- Turns a thin tube shaft that drives a robot's wrist bend.
- Measured forward from the tube's rear end, on its axis:
  - tube 25.01 mm outside, with a low 8 × 5 × 14 key from 2 to 16 mm;
  - pinion with 21 teeth, module 2, 20°, 71 mm off the axis, from −1.2 to 14.8 mm;
  - a shim, 31 mm across, whose rear face lies at 18 mm and backs on a bearing's inner ring;
  - a larger wheel from 19.8 mm on, and another wheel up to −4 mm; both turn at other speeds.
- A neighbouring pinion's hub, 31 mm across, passes 80 mm from the axis.
- Torque: 12 N m at peak, both ways. Grease lubrication.
- Quantity: 20 a year.

With 71 mm between centres the wheel has 50 teeth. Its tips reach 52 mm from the axis, and the neighbour's hub begins at 64.5 mm. A 14 mm face stays inside the pinion's 16 mm. The tooth force is only 12,000 / 50 = 240 N, so wear matters more than strength: 16MnCr5, hobbed and case-hardened, with the bore ground to 25 mm for a light press on the tube.

A 36 mm hub carries on from 14 to 18 mm. It meets the shim, so the bearing places the wheel, and it holds the teeth 5.8 mm clear of the larger wheel in front. Over the keyway 3.4 mm of hub remain.

The key's straight part is 6 mm long and stands 1.9 mm into the wheel. It carries 960 N, about 84 MPa.

The model, in CadQuery:

```python
"""A5 wheel."""

import math
import cadquery as cq

KEYS = {25: (8, 5, 3.1)}   # DIN 6885 by shaft: width, height, depth in the shaft; 25 is a tube, and takes the low 8 x 5
MODULE, PRESSURE, BACKLASH = 2, math.radians(20), 0.16
TEETH, WIDTH = 50, 14
HUB, HIGH = 36, 18
BORE = 25
EDGE = 0.4


def tooth_half(teeth, r, module=MODULE, backlash=BACKLASH):
    """Half a tooth's angle at the radius r."""
    base, involute = module * teeth / 2 * math.cos(PRESSURE), lambda a: math.tan(a) - a
    return (math.pi / 2 - backlash / module) / teeth + involute(PRESSURE) - involute(math.acos(min(1, base / r)))


def toothed(teeth):
    """The outline of an involute gear with a tooth on +x."""
    pitch = MODULE * teeth / 2
    root, tip = pitch - 1.25 * MODULE, pitch + MODULE
    spot = lambda r, a: (r * math.cos(a), r * math.sin(a))
    flank = [(r, tooth_half(teeth, r)) for r in (root, 0.6 * root + 0.4 * tip, tip)]
    outline = cq.Workplane("XY")
    for k in range(teeth):
        mid = 2 * math.pi * k / teeth
        rise, fall = [spot(r, mid - a) for r, a in flank], [spot(r, mid + a) for r, a in flank[::-1]]
        outline = outline.lineTo(*rise[0]) if k else outline.moveTo(*rise[0])
        outline = outline.threePointArc(*rise[1:]).lineTo(*fall[0]).threePointArc(*fall[1:])
    return outline.close()


def hub_keyway(d, z0, z1):
    width, height, deep = KEYS[d]
    return (
        cq.Workplane("XY", origin=(0, 0, z0))
        .rect(d / 2 - deep + height + 0.2, width, centered=(False, True))
        .extrude(z1 - z0)
    )


# The turned blank, with every outside corner broken
blank = (
    cq.Workplane("XY")
    .circle(MODULE * (TEETH + 2) / 2)
    .extrude(WIDTH)
    .edges("%CIRCLE")
    .chamfer(EDGE)
    .faces(">Z")
    .workplane()
    .circle(HUB / 2)
    .extrude(HIGH - WIDTH)
    .faces(">Z")
    .workplane()
    .hole(BORE)
    .faces(">Z")
    .edges()
    .chamfer(EDGE)
    .faces("<Z")
    .edges(cq.selectors.RadiusNthSelector(0))
    .chamfer(EDGE)
)

wheel = blank.intersect(toothed(TEETH).extrude(HIGH)).cut(hub_keyway(BORE, -1, HIGH + 1))

result = wheel
```
